In a toy robot, the torso's turn against the chest has to push a forked slider that spreads the arms. This part is the crossbar on the torso that the fork rides on. Two ABS lugs on the torso hold it, each from 10.6 to 15.2 mm either side of the middle plane, with its axis 8.5 mm from the chest pivot; their holes can be sized to suit. The fork is centred, at most 10 mm wide, and its slot narrows to 2.58 mm. Cheeks of the chest pass outside the lugs, 31 mm apart. If a child holds the arms, the lift's slipping clutch lets through up to 0.55 N·m about that pivot. That is 65 N at the middle of the bar early in the swing, and about 250 N at its very end, where the push has only 2.2 mm of leverage. Yearly need: 200,000.

The slot allows about 2.5 mm, and that size decides the material. Taken as a point load in the middle of the 21.2 mm between the lugs, 65 N gives 65 × 21.2/4 = 345 N·mm, or 225 MPa. A moulded bar of that size would break. Drawn low-carbon steel, which yields at about 400 MPa, holds that. The 250 N at the end of the swing would bend it: 250 × 21.2/4 = 1,325 N·mm, or 864 MPa. A thicker bar does not fit the slot, so this one is of medium-carbon heading steel, hardened and tempered to at least 40 HRC. That yields at about 1,100 MPa, a quarter above the 864. Holding the arms there still has to be tested, for the lugs and the fork take the same push.

The part is a plain rod, 2.5 mm in diameter, which leaves 0.08 mm of play at the tightest place in the slot. At 30 mm long it fills nearly the whole depth of both lugs and stays 0.5 mm clear of the chest's cheek on each side. It has no head, because a head would take up that gap.

Both ends have the same 0.25 mm chamfer, so it can be pressed in either way round. It is cut and pointed from wire on the heading machine and then hardened, with nothing left to turn. After nickel plating it is baked, because hydrogen from the bath can crack steel this hard.

The part in CadQuery (millimetres):

```python
"""Slider pin, drawn along z from one end; the robot's middle plane cuts it at z = 15."""

import cadquery as cq

END_D = 2.5  # medium-carbon steel, hardened and tempered to at least 40 HRC
SLIDER_PIN_L = 30


diameter = END_D
length = SLIDER_PIN_L

result = (
    cq.Workplane("XY")
    .circle(diameter / 2)
    .extrude(length)
    .faces("<Z or >Z")
    .edges()
    .chamfer(diameter / 10)
)
```
